At each end of a short belt conveyor, fingers must be kept out of the space behind the pulley, inside the belt loop. Heights and distances are from the pulley's axis.

- Pulley: 101.6 mm diameter. The returning belt's inner face runs 50.8 mm below the axis. The fixed bed's underside is 45.8 mm above it.
- Keep 2 mm from the belt. No gap may admit a 12 mm test finger.
- Mounting: two upright faces, 89.6 mm behind the axis and 687.2 mm apart between centres. Each has M6 threads 18 mm above and below the axis.
- Side rails: 699.2 mm apart inside, ±1 mm after welding.
- Two plastic cheeks sit on the pulley side, centred 295.6 mm either side of the middle. Each has pilot holes for 4.8 mm tapping screws, 30 mm above and below the axis.
- At one end, a cross member stands 18.4 mm behind the mounting faces.
- Dust, odd splash.
- 400 a year.

The opening to close is a plain upright strip, so a flat plate does it: 5 mm S235, laser cut and powder coated, with no bends.

It is 92.5 mm high. Its lower edge lies 48.8 mm below the axis, 2 mm off the returning belt, and its upper edge ends 2.1 mm under the bed. A 12 mm finger passes neither gap.

The plate is 697.2 mm long, which leaves 1 mm to each rail. The welded deck can come out narrower or wider, and the mounting threads move with its rails. The four screw slots are therefore open at the plate's ends. They are 6.6 mm wide and let each M6 screw sit 1 mm further in than drawn.

Four 5.5 mm holes take the cheeks' tapping screws. The plate fills 5 of the 18.4 mm before the cross member, so the screw heads have 13.4 mm.

The model, in CadQuery:

```python
"""Nip guard."""

import cadquery as cq

PULLEY_D = 101.6
BED_W = 711.2
SIDE_Y = BED_W / 2
SIDE_T = 6
NUT_PLATE_T = 12
NIP_GAP = 2
NIP_BAR = (92.5, 5)
NIP_END = 5
NIP_PITCH = 36
CHEEK_W = 80
CHEEK_PITCH = 60
CHEEK_HOLE = 5.5
NIP_Y = SIDE_Y - SIDE_T - NUT_PLATE_T / 2
NIP_LOW = NIP_GAP - PULLEY_D / 2
CHEEK_Y = NIP_Y - NIP_GAP - (NUT_PLATE_T + CHEEK_W) / 2
CLEARANCE = {3: 3.4, 4: 4.5, 6: 6.6, 8: 9, 10: 10.5}
CORNER_R = 3  # on sheet corners that stand free


def make_nip_guard():  # shuts the room behind a pulley, from the returning belt up to the bed
    """Lies on z = 0 with x across the belt; y = 0 is level with the pulley's axis."""
    high, t = NIP_BAR
    guard = (
        cq.Workplane("XY")
        .center(0, NIP_LOW + high / 2)
        .rect(2 * (NIP_Y + NIP_END), high)
        .extrude(t)
        .edges("|Z")
        .fillet(CORNER_R)
    )
    slots = (
        cq.Workplane("XY")
        .rarray(2 * (NIP_Y + NIP_END), NIP_PITCH, 2, 2)
        .slot2D(2 * (NIP_END + 1) + CLEARANCE[6], CLEARANCE[6])  # open, for the width of the welded deck
        .extrude(t)
    )
    holes = (
        cq.Workplane("XY")
        .rarray(2 * CHEEK_Y, CHEEK_PITCH, 2, 2)
        .circle(CHEEK_HOLE / 2)
        .extrude(t)
    )
    return guard.cut(slots).cut(holes)


result = make_nip_guard()
```
